This crank on a robot's shoulder pulls the upper arm through a link and carries its counterweight. 400 a year.

Origin on the shoulder axis; x rearward, y right, z up; mm.
- Reducer: output face y 190, spigot 236, twelve M16 screws on a 196 circle.
- Support bearing 120 × 180 × 46, y 82 to 128, inner ring on the crank.
- Link pin at x 460, z 40. Link hub 54 wide, centred on y 92, between two 60 × 95 × 26 roller bearings with 70 × 85 × 8 seals. A cap closes each bearing: 124 across, three M6 screws on a 110 circle, spigot and shim 7 deep. Pull: 100 kN peak.
- Counterweight: 166 kg, flat face at y 172, centre near x 670, z −28.
- Buffers to land on: 80 across, radius 238, y 168, 38.5° below x; 63 across, radius 272, y 165, its face 7 mm above the radius that rises 19.5° from x.
- Turned 22.5° tail-down, it must clear an upright motor at x 270, y 160: 164 across to z −212 with its top rim rounded 12, 83 across to −182.
- 10 mm zero pin at x 205, z 0.

Hub, fork, weight seat and stops lie in different planes, so one ductile iron sand casting joins them. Hub and fork are then milled from both sides.

The backbone is a plate 28 mm thick, y 140 to 168. The link pulls at y 92, 62 mm beside the plate's middle: 100 kN × 0.062 m = 6.2 kN m across it. A rib on each face takes that bending. The fork's right ear grows from the plate, and a bridge under the link's eye carries the left one.

The hub has a 236 mm pilot for the reducer on one side and, on the other, a stub with the 120 mm journal. The support bearing there is only 13 mm from the link's plane, so it takes most of the pull.

The counterweight sits on a milled pad with four M16 screws; two 12 mm dowels take the shear. A webbed dog and a raised landing meet the buffers. A scallop of radius 100 in the lower edge clears the motor by about 6 mm.

CAD program (CadQuery, mm):

```python
"""Crank."""

import math
import cadquery as cq

TAIL = (460, 40)  # the drive link's pin (x, z), from the shoulder axis
LINK_Y = 92  # middle of the drive link
STOCK = 3  # machining allowance on castings
DRAFT = 1.5
LEAD_IN = 1  # chamfer at the mouth of a seat
RING_FIT = 0.04  # largest interference of a bearing's pressed ring; it is in the seat or the journal
TOOLING = 9  # holes by which castings are screwed to the machine's table
PITCH = {3: 0.5, 4: 0.7, 5: 0.8, 6: 1, 8: 1.25, 10: 1.5, 12: 1.75, 16: 2, 20: 2.5}
TAP_DRILL = {3: 2.5, 4: 3.3, 5: 4.2, 6: 5, 8: 6.8, 10: 8.5, 12: 10.2, 16: 14, 20: 17.5}
CLEAR = {3: 3.4, 4: 4.5, 5: 5.5, 6: 6.6, 8: 9, 10: 11, 12: 13.5, 16: 17.5, 20: 22}


def left(y, at=(0, 0)):
    """A face that looks to -y, centred on the point (x, z)."""
    return cq.Plane(origin=(at[0], y, at[1]), xDir=(1, 0, 0), normal=(0, -1, 0))


def right(y, at=(0, 0)):
    """A face that looks to +y; its own y runs downward."""
    return cq.Plane(origin=(at[0], y, at[1]), xDir=(1, 0, 0), normal=(0, 1, 0))


def polar(radius, angle):
    return radius * math.cos(math.radians(angle)), radius * math.sin(math.radians(angle))


def ring(radius, count, start=0.0):
    return [polar(radius, start + 360 * k / count) for k in range(count)]


def groups(radius, spread, start=60):
    """Holes in the three posts of a reducer's carrier."""
    return [polar(radius, start + 120 * k + a) for k in range(3) for a in spread]


def corners(a, b):
    return [(a, b), (-a, b), (-a, -b), (a, -b)]


def outline(points):
    """A sketch through corners (u, v), or (u, v, radius) where they are rounded."""
    flat = [tuple(p[:2]) for p in points]
    sketch = cq.Sketch().polygon([*flat, flat[0]])
    for p in points:
        if len(p) > 2:
            sketch = sketch.reset().vertices(cq.selectors.NearestToPointSelector((p[0], p[1], 0))).fillet(p[2])
    return sketch.reset()


def slab(points, y0, y1, edge=0, back=0):
    """A side outline (x, z) from y0 to y1; edge rounds the rim at y0, back the rim at y1."""
    body = cq.Workplane(left(y1)).placeSketch(outline(points)).extrude(y1 - y0)
    if edge:
        body = body.faces("<Y").edges().fillet(edge)
    if back:
        body = body.faces(">Y").edges().fillet(back)
    return body


def swung(points, angle):
    """Points (along a radius, across it), on the radius at that angle from +x toward +z."""
    c, s = polar(1, angle)
    return [(c * u - s * v, s * u + c * v, *more) for u, v, *more in points]


def turned(profile, plane=cq.Plane.XY()):
    """The half section (r, z), revolved about the plane's normal."""
    section = cq.Plane(origin=plane.origin, xDir=plane.xDir, normal=-plane.yDir)
    return cq.Workplane(section).placeSketch(outline(profile)).revolve(360, (0, 0), (0, 1))


def boss(plane, d, depth, stock=STOCK):
    """A round boss behind a face, d across at the face, with draft and machining stock."""
    return turned([(0, stock), (d / 2, stock), (d / 2 + (depth + stock) * math.tan(math.radians(DRAFT)), -depth), (0, -depth)], plane)


def rod(plane, d, depth, start=0.0):
    """A cylinder that runs into the plane."""
    return cq.Workplane(plane).workplane(offset=-depth).circle(d / 2).extrude(depth + start)


def seat(plane, d, depth, start=0):
    """A milled round recess with a lead-in, from start to depth below the plane."""
    r = d / 2
    return turned([(0, -start), (r + LEAD_IN, -start), (r, -start - LEAD_IN), (r, -depth), (0, -depth)], plane)


def faced(plane, d):
    """The casting's stock, milled off a face within the diameter d."""
    return rod(plane, d, 0, STOCK + 1)


def spigot(plane, d, depth, outer):
    """A milled round spigot that ends at the plane; the metal round it is cleared out to the diameter outer."""
    r = d / 2
    return turned([(r - LEAD_IN, 0), (outer / 2, 0), (outer / 2, -depth), (r, -depth), (r, -LEAD_IN)], plane)


def holes(plane, points, d, depth, kind="drill", through=False):
    """A pattern of holes; kind: drill, ream or tap."""
    r, pilot, drilled, below = d / 2, d / 2, depth, []
    if kind == "ream":
        pilot = (d - 0.2) / 2
    elif kind == "tap":
        pilot = TAP_DRILL[d] / 2
        drilled = depth + 3 * PITCH[d]
        below = [(pilot, -depth), (pilot, -drilled)]
    point = 0 if through else pilot / math.tan(math.radians(140 / 2))
    hole = turned([(0, 0), (r, 0), (r, -depth), *below, (0, -drilled - point)]).val()
    return cq.Workplane(plane).pushPoints(points).eachpoint(lambda place: hole.moved(place), True)


FORK_BEARING = (60, 95, 26)
LARGE_SEAL = (70, 85, 8)
CAP_SPIGOT = 7
LARGE_CAP = 124
LARGE_CAP_SCREWS = ring(55, 3, 40)
EAR_REACH = 53  # from a fork's cap face to the hub between its ears
EAR = 47  # thickness of an ear
EAR_SEAT, EAR_SEAL = CAP_SPIGOT + FORK_BEARING[2] + 1, 43  # depths of the bearing's and the seal's seat
LARGE_CORE = 76

BUFFER_HIGH = 25
OVERRUN = 1  # from the end of a range to its buffer
U_UP = 15.5
ARMS_LEAST = 20
ANVIL_ANGLE, ANVIL_R = 305, 238  # under the shoulder, a dog on the lower arm and one on the crank each meet a large buffer here
DOG_R = ANVIL_R + 36
U_DOG_Y = 168
HOME_PIN = 10  # it passes through both links of an axis at its zero: swivel ahead, lower arm upright, crank level
U_HOME = (205, 0)
OUTPUT_Y, OUTPUT_D = 190, 236
OUTPUT_SCREWS = groups(98, (-24, -8, 8, 24))
SUPPORT_BEARING, SUPPORT_Y = (120, 180, 46), 82  # it closes the drive link's pull between crank and lower arm: 48 kN at rest, 100 kN at U's peak
LUG_FACE = -32
LINK_HUB_HALF = 27
CRANK_R, CRANK_IN, CRANK_OUT = 178, 137, 205
FORK_HALF = LINK_HUB_HALF + EAR_REACH
TAIL_FACES = [left(LINK_Y - FORK_HALF, TAIL), right(LINK_Y + FORK_HALF, TAIL)]
WEIGHT_AT, WEIGHT_Y = (612, -8), LINK_Y + FORK_HALF
WEIGHT_SCREWS, WEIGHT_DOWELS, WEIGHT_GRIP = corners(36, 36), [(-52, 0), (52, 0)], 27
CRANK_HOME = right(200, U_HOME)
SCALLOP_AT, SCALLOP_D = (352, -143), 200  # in the lower edge: it clears the swivel motor over the whole stroke of the head's buffer


def crank_casting():
    journal, shoulder = SUPPORT_BEARING[0] / 2 + STOCK - 1, SUPPORT_Y + SUPPORT_BEARING[2] - STOCK
    crank = turned([(0, 150), (35, 150, 10), (38, SUPPORT_Y - STOCK), (journal, SUPPORT_Y - STOCK), (journal + 2, shoulder),
                    (66, shoulder), (67, CRANK_IN, 3), (CRANK_R, CRANK_IN, 6), (CRANK_R - 1, 160, 8), (150, 178, 30), (140, CRANK_OUT + STOCK),
                    (OUTPUT_D / 2 - STOCK, CRANK_OUT + STOCK), (OUTPUT_D / 2 - STOCK, OUTPUT_Y + STOCK), (0, OUTPUT_Y + STOCK)], right(0))
    crank = crank.union(slab([(90, -120), (330, -75, 200), (640, -85, 60), (700, -8, 60), (640, 66, 60), (470, 92, 60), (300, 70, 200), (90, 120)],
                             CRANK_IN + 3, WEIGHT_Y - 4, 5, 5))
    # the link pulls beside the plate, with up to 100 kN: a rib on each side takes the bending
    outer_rib = outline([(110, 160), (110, 196), (170, 196, 40), (375, WEIGHT_Y - 4), (375, 160)])
    inner_rib = outline([(192, CRANK_IN + 8), (192, CRANK_IN - 4), (356, LINK_Y - 40), (356, CRANK_IN + 8)])
    crank = (
        crank
        .union(cq.Workplane("XY").workplane(offset=-50).placeSketch(outer_rib).extrude(100))
        .union(cq.Workplane("XY").workplane(offset=-60).placeSketch(inner_rib).extrude(54))
        .union(boss(right(WEIGHT_Y, WEIGHT_AT), 140, 20))
        .union(boss(CRANK_HOME, 28, 20, 0))
    )
    # a dog for the head's buffer, on a web, and a landing for the lower arm's
    dog, reach = ANVIL_ANGLE + U_UP + OVERRUN, -LUG_FACE - BUFFER_HIGH
    crank = (
        crank
        .union(slab(swung([(160, 0), (DOG_R, 0), (DOG_R, 26, 8), (160, 26)], dog), CRANK_IN + 3, U_DOG_Y + 30))
        .union(slab(swung([(160, 10), (DOG_R - 4, 10), (DOG_R - 24, 110), (160, 110)], dog), CRANK_IN + 5, WEIGHT_Y - 6))
        .union(slab(swung([(240, reach), (304, reach), (304, -22, 8), (240, -22, 8)], ARMS_LEAST - OVERRUN / 2), CRANK_IN - 2, 195))
    )
    # the fork: a bridge under the link's eye carries the left ear
    for face in TAIL_FACES:
        crank = crank.union(boss(face, LARGE_CAP, EAR))
    return (
        crank
        .union(slab([(352, -70, 12), (478, -72, 12), (505, 20), (430, 85), (345, 0, 12)],
                    LINK_Y - FORK_HALF + 12, LINK_Y - FORK_HALF + EAR - 1, 5))
        .union(slab([(352, -70, 12), (470, -72, 12), (470, -28, 6), (415, -18, 40), (385, 18, 6), (345, 0, 12)],
                    LINK_Y - FORK_HALF + 30, CRANK_IN + 12))
        .cut(rod(TAIL_FACES[0], LARGE_CORE, 2 * FORK_HALF + 6, 6))
        .cut(rod(left(0, SCALLOP_AT), SCALLOP_D, CRANK_OUT))
    )


crank = crank_casting()

# hub: outer face, pilot of the reducer and output screws
crank = (
    crank
    .cut(faced(right(CRANK_OUT), 300))
    .cut(seat(right(CRANK_OUT), OUTPUT_D, CRANK_OUT - OUTPUT_Y))
    .cut(holes(right(OUTPUT_Y), OUTPUT_SCREWS, 16, 28, "tap"))
)

# end of the stub and journal of the support bearing
crank = (
    crank
    .cut(faced(left(SUPPORT_Y), 142))
    .cut(spigot(left(SUPPORT_Y), SUPPORT_BEARING[0] + RING_FIT, SUPPORT_BEARING[2], 144))
)

# home pin
crank = crank.cut(holes(CRANK_HOME, [(0, 0)], HOME_PIN, 18, "ream"))

# ears: cap face, bearing seat, seal seat and cap screws
for face in TAIL_FACES:
    crank = (
        crank
        .cut(faced(face, LARGE_CAP + 26))
        .cut(seat(face, FORK_BEARING[1], EAR_SEAT))
        .cut(seat(face, LARGE_SEAL[1], EAR_SEAL, EAR_SEAT))
        .cut(holes(face, LARGE_CAP_SCREWS, 6, 14, "tap"))
    )

# counterweight: its seat, the seat of its screws, screws and dowels
crank = (
    crank
    .cut(faced(right(WEIGHT_Y, WEIGHT_AT), 150))
    .cut(rod(left(CRANK_IN, WEIGHT_AT), 132, WEIGHT_Y - WEIGHT_GRIP - CRANK_IN))
    .cut(holes(right(WEIGHT_Y, WEIGHT_AT), WEIGHT_SCREWS, CLEAR[16], 32, through=True))
    .cut(holes(right(WEIGHT_Y, WEIGHT_AT), WEIGHT_DOWELS, 12, 32, "ream", True))
)

# tooling holes
crank = crank.cut(holes(right(WEIGHT_Y - 4), [(200, 68), (215, -70), (545, 60), (545, -60)], TOOLING, 28, through=True))

result = crank
```
